This is the body of a router's vertical ram, which carries a turning head at its foot. The datum is the head's upright axis at the foot. A guide plate 200 mm wide is welded to the back, its front face 170 mm behind the axis, and reaches 1,265 mm up. Inside the foot a belt motor's plate extends 101 mm to the right and 101 mm forward; its belt and the lead couplers need service from the right, once the sheet cover round the foot is off. A cable chain runs 136 mm to the right, and a 30 mm conduit enters from above.

The front carries a circuit board with holes 70 × 40 mm apart, 60 mm up. Hose clips on the left sit 250 and 1,050 mm up, and a lamp on the right 223 mm up. A side force of 250 N acts 745 mm below the foot, while the lowest guide holds 580 mm above it. Twelve a year.

Stiffness at the tool comes first. I use a 220 × 280 mm S235 hollow section with a 5 mm wall; this is not a common stock size, so its supply must be confirmed. About its weaker axis, F(1,325³ − 745³)/3EI gives 0.02 mm at the tool. A closed tube also resists the head's twist.

The 280 mm depth reaches 170 mm back to the guide plate and 110 mm forward. Inside, the walls stand 105 mm from the axis, 4 mm clear of the motor's plate. Outside, 110 mm leaves 26 mm to the cable chain.

It is sawn with a 31° top, 1,272 mm high at the back and 1,104 mm at the front. A 120 × 95 mm window with rounded corners is milled low in the right side for the belt and couplers. Small tapped holes take the clips, lamp and board, with a 9 mm hole for the lamp's lead and a 25 mm port beside the board.

The part in build123d (millimetres):

```python
"""Ram tube."""

import math
from build123d import *

RAM = 220
RAM_WALL = 5
RAM_R = 15
RAM_SLOPE = 31
RAM_PEAK = 2642
RAM_DEPTH = 280  # brings the head's axis so far forward that the head turns clear of the slide behind the ram
RAM_MID = (RAM_DEPTH - RAM) / 2
CLIP_Z = (1620, 2420)
CLIP_Y = -30
CLIP = (26, 64, 14)
LAMP_Z = 1593
LAMP_Y = -76
LAMP_LEAD = 9
C_SEAT = 1335
C_PLATE = 20
RAM_FLANGE = 12
TRAM = 3
RAM_LOW = C_SEAT + C_PLATE + TRAM + RAM_FLANGE
RAM_BOARD_Z, RAM_PORT, RAM_PORT_X = 1430, 25, -70
RAM_WINDOW = (120, 95)
RAM_WINDOW_R = 15
RAM_WINDOW_Y = -30
RAM_WINDOW_Z = 1432
BOARD_HOLES = (70, 40)
BELOW = (Align.CENTER, Align.CENTER, Align.MAX)
LEFT = (-1, 0, 0)
RIGHT = (1, 0, 0)
FRONT = (0, -1, 0)


def facing(point, normal, across=None):
    """A place on a face: its z points out of the material."""
    return Plane(origin=point, z_dir=normal, x_dir=across).location


def grid(dx, dy, x=0, y=0):
    return [(x + i * dx / 2, y + j * dy / 2) for i in (-1, 1) for j in (-1, 1)]


def drill(places, diameter, depth):
    with Locations(*places):
        Cylinder(diameter / 2, depth, align=BELOW, mode=Mode.SUBTRACT)


def box_section(width, height, wall, radius):
    with BuildSketch() as section:
        RectangleRounded(width, height, radius)
        RectangleRounded(width - 2 * wall, height - 2 * wall, radius - wall, mode=Mode.SUBTRACT)
    return section.sketch


RAM_MID_TOP = RAM_PEAK - RAM_DEPTH / 2 * math.tan(math.radians(RAM_SLOPE))
CLIP_SCREW = CLIP[1] / 2 - 7
LAMP_SCREWS = (-25, 25)

half = RAM / 2
with BuildPart() as tube:
    extrude(Pos(0, RAM_MID) * box_section(RAM, RAM_DEPTH, RAM_WALL, RAM_R), amount=RAM_PEAK - RAM_LOW + 1)
    split(bisect_by=Plane(Pos(0, RAM_MID, RAM_MID_TOP - RAM_LOW) * Rot(RAM_SLOPE, 0, 0)), keep=Keep.BOTTOM)
    drill([facing((-half, CLIP_Y + CLIP_SCREW, z - RAM_LOW), LEFT) for z in CLIP_Z], 5, RAM_WALL)
    drill([facing((half, LAMP_Y, LAMP_Z + z - RAM_LOW), RIGHT) for z in LAMP_SCREWS], 5, RAM_WALL)
    drill([facing((half, LAMP_Y, LAMP_Z - RAM_LOW), RIGHT)], LAMP_LEAD, RAM_WALL)  # the lamp's lead
    drill([facing((x, -half, z - RAM_LOW), FRONT) for x, z in grid(*BOARD_HOLES, 0, RAM_BOARD_Z)], 3, RAM_WALL)
    drill([facing((RAM_PORT_X, -half, RAM_BOARD_Z - RAM_LOW), FRONT)], RAM_PORT, RAM_WALL)
    with BuildSketch(Plane.YZ.offset(half)):  # reaches the belt, its motor and the leads' couplers once the foot cover is off
        with Locations((RAM_WINDOW_Y, RAM_WINDOW_Z - RAM_LOW)):
            RectangleRounded(*RAM_WINDOW, RAM_WINDOW_R)
    extrude(amount=-RAM_WALL, mode=Mode.SUBTRACT)

result = tube.part
```
